Pressed with a thumb, this part lets a breaker handle's lever change its length; released, it locks it. Distances in mm, from the inner face of the back strip, along the part's axis.
- Back strip: -2.5 to 0, hole 8.3.
- Back arm: 0.2 to 2.7. Front arm: 12.7 to 15.2. Both have a slot 8.3 wide, with 11 mm round widenings at the two locking places.
- Front strip: 15.4 to 17.9, hole 4.3.
- The strips and this part slide together along the arms.
- A spring, 6.2 inside and 7.6 outside, pushes from the front strip toward the back.
- Locked, it holds 200 N along the lever.
- It may reach to -8.3 at most.
- Hosed down, used with gloves. 10,000 a year.

The lock is a collar that fits the widenings but not the slot: 10.5 mm across against 8.3. It is 2.7 mm high, so at rest it fills the back arm's full thickness. The 200 N then puts only 4 MPa of shear on the 8 mm shank behind it.

A press of 3.2 mm lifts the collar 0.5 mm clear of the arm, into the gap. There the 5.8 mm stem meets the front strip and ends the stroke. The same stem guides the spring, which seats on the collar.

The chamfered end of a 4 mm tip stays 0.3 mm inside the front strip's hole, so the part is held at both ends and tilts little. Pressed, the tip shows 1 mm outside.

The thumb end stands 4 mm proud of the strip, and still 0.8 mm when pressed, enough for a glove. All steps are round and on one axis, so it is cold headed from 304 wire.

CAD program (FreeCAD, mm):

```python
"""Lock button."""

import FreeCAD as App
import Part
from FreeCAD import Vector

BASE_W = 26
SHEET = 2.5
ARM_GAP = 10
RIVET_HEAD_H = 1.2
STRIP_Z = ARM_GAP / 2 + SHEET + 0.2
MID = BASE_W / 2 + RIVET_HEAD_H
BUTTON_D, COLLAR_D, COLLAR_H, STEM_D, TIP_D, TIP_L, PRESS = 8, 10.5, 2.7, 5.8, 4, 3.5, 3.2  # the tip stays in the sight hole
BUTTON_CHAMFER = 0.5
BUTTON_L, STEM_TOP = MID - STRIP_Z, 2 * STRIP_Z - PRESS

profile = Part.makePolygon([
    Vector(0, 0, -BUTTON_L),
    Vector(BUTTON_D / 2 - BUTTON_CHAMFER, 0, -BUTTON_L),
    Vector(BUTTON_D / 2, 0, -BUTTON_L + BUTTON_CHAMFER),
    Vector(BUTTON_D / 2, 0, 0),
    Vector(COLLAR_D / 2, 0, 0),
    Vector(COLLAR_D / 2, 0, COLLAR_H),
    Vector(STEM_D / 2, 0, COLLAR_H),
    Vector(STEM_D / 2, 0, STEM_TOP),
    Vector(TIP_D / 2, 0, STEM_TOP),
    Vector(TIP_D / 2, 0, STEM_TOP + TIP_L - BUTTON_CHAMFER),
    Vector(TIP_D / 2 - BUTTON_CHAMFER, 0, STEM_TOP + TIP_L),
    Vector(0, 0, STEM_TOP + TIP_L),
    Vector(0, 0, -BUTTON_L),
])
button = Part.Face(profile).revolve(Vector(0, 0, 0), Vector(0, 0, 1), 360)

result = button
Part.show(result)
```
